Please design the coupling between a steering gearbox and the kingpin below it. Distances run downward from the gearbox's output face.

Gearbox: flat face with six M8 threads on a 100 mm circle. Kingpin: its 49.95 mm end starts 14 mm down and meets a shoulder at 78 mm. It carries a 14 × 9 × 56 mm key between 20 and 76 mm, standing 3.5 mm proud. Around the coupling there is a 162 mm bore down to 23 mm; below that the hole is only 90 mm wide.

Torque is 400 N m, with peaks of 880, in both directions. The gearbox is lowered onto the kingpin with the coupling already attached, and the kingpin must be free to slide in. The gearbox can shift 0.3 mm on its own screws, and is centred by the kingpin. The place is closed and dry. 80 a year.

The narrow hole splits the part in two: a wide flange above, where there is room for the gearbox's screws, and a slim barrel below. The flange is 120 mm across and 12 mm thick. M8 heads under it end 3 mm above the step in the housing. The barrel is 76 mm across, 7 mm clear all round.

Total length is 76 mm, so the hub covers the whole key and stops 2 mm short of the kingpin's shoulder. It cannot push up on the gearbox.

At 880 N m the key presses with 35 kN on 42 × 3.5 mm, or 240 MPa. That rules out mild steel; C45 carries it. The keyway leaves 9 mm of wall. Its top has 0.3 mm of clearance, so the key drives only by its sides.

The hub is turned from bar, the six 9 mm holes are drilled on the mill, and the keyway is broached through.

Nothing on the gearbox's flat face centres the hub. Its 9 mm holes let it sit 0.5 mm off the axis, but the kingpin has only 0.025 mm of play all round, so the steering would bind. I therefore have the hub set true on the bench. With the M8 screws just gripping, the bore is tapped true under a dial gauge while the gearbox's output is turned, with the tip lifted over the keyway: at most 0.04 mm on the dial, which is 0.02 mm off centre. Then the screws are tightened and the dial is read again. That leaves 0.005 mm for the gearbox, so its own screws stay finger-tight until the steering has been turned from stop to stop and the kingpin has centred it.

Only friction keeps the hub where it was set, so its M8 screws are of class 12.9, tightened to 37 N m on clean, dry faces. That gives about 25 kN each, and with a friction of 0.15 they hold 6 × 25 kN × 0.15 × 50 mm = 1125 N m, against the peak of 880. Class 8.8, at 17 kN each, would slip at 765 N m.

CAD program (build123d, mm):

```python
"""Steering hub. Z points up from the ground; the gearbox's output face is at 1349."""

import math
from build123d import *

Z = Vector(0, 0, 1)
CLEAR = {3: 3.4, 4: 4.5, 5: 5.5, 6: 6.6, 8: 9, 10: 11, 12: 13.5, 16: 17.5, 4.8: 5.5}
EDGE = 0.5  # lead-in of turned pieces
KINGPIN_END_D = 50
STEER_KEY = (14, 9, 56)
WAVE_OUT_FACE = 1349
WAVE_OUT_PCD = 100
STEER_HUB_D, STEER_HUB_FLANGE_D, STEER_HUB_Z, STEER_HUB_T = 76, 120, 1273, 12
ON_BASE = (Align.CENTER, Align.CENTER, Align.MIN)


def sin(angle):
    return math.sin(math.radians(angle))


def cos(angle):
    return math.cos(math.radians(angle))


def both(half, about=0):
    return about - half, about + half


def ring(pcd, count, z=0, start=0):
    """Points on a bolt circle."""
    return [(pcd / 2 * cos(start + 360 * k / count), pcd / 2 * sin(start + 360 * k / count), z) for k in range(count)]


def boss(points, way, d, length, mode=Mode.ADD):
    with Locations(*[Plane(p, z_dir=way) for p in points]):
        Cylinder(d / 2, length, align=ON_BASE, mode=mode)


def drill(points, way, d, depth):
    boss(points, way, d, depth, Mode.SUBTRACT)


def block(xs, ys, zs, corner=0, mode=Mode.ADD):
    """A block between limits, its upright edges rounded."""
    with BuildSketch(Plane.XY.offset(min(zs))) as plan:
        with Locations((sum(xs) / 2, sum(ys) / 2)):
            size = abs(xs[1] - xs[0]), abs(ys[1] - ys[0])
            RectangleRounded(*size, corner) if corner else Rectangle(*size)
    extrude(plan.sketch, max(zs) - min(zs), mode=mode)


def spin(section, mode=Mode.ADD):
    """Revolves (radius, z) points about z."""
    with BuildSketch(Plane.XZ) as half:
        Polygon(*section, align=None)
    revolve(half.sketch, Axis.Z, mode=mode)


def turn(start, outside, inside=(), edge=EDGE, mode=Mode.ADD):
    """A stepped round piece on z. Each step is (diameter, up to z); outer corners are chamfered."""
    def stairs(steps):
        levels = [start] + [z for _, z in steps]
        return [Vector(d / 2, z) for k, (d, _) in enumerate(steps) for z in levels[k:k + 2]]

    corners, section = stairs(outside) + stairs(inside or [(0, outside[-1][1])])[::-1], []
    for before, here, after in zip(corners[-1:] + corners, corners, corners[1:] + corners[:1]):
        back, on = before - here, after - here
        if edge and here.X > 0 and on.cross(back).Z > 0:
            size = min(edge, back.length / 2.5, on.length / 2.5)
            section += [here + back.normalized() * size, here + on.normalized() * size]
        else:
            section.append(here)
    spin([(p.X, p.Y) for p in section], mode)


def key_floor(key, shaft_d):
    return shaft_d / 2 - {6: 3.5, 14: 5.5}[key[0]]


def hub_key_top(key, shaft_d):
    return key_floor(key, shaft_d) + key[1] + 0.3


def hub_keyway(key, shaft_d, zs):
    block((0, hub_key_top(key, shaft_d)), both(key[0] / 2), zs, mode=Mode.SUBTRACT)


with BuildPart() as hub:
    turn(STEER_HUB_Z, [(STEER_HUB_D, WAVE_OUT_FACE - STEER_HUB_T), (STEER_HUB_FLANGE_D, WAVE_OUT_FACE)], [(KINGPIN_END_D, WAVE_OUT_FACE)], 1)
    drill(ring(WAVE_OUT_PCD, 6, WAVE_OUT_FACE), -Z, CLEAR[8], STEER_HUB_T)  # their play lets the bore be set true to the gearbox's output
    hub_keyway(STEER_KEY, KINGPIN_END_D, (STEER_HUB_Z, WAVE_OUT_FACE))

result = hub.part
```
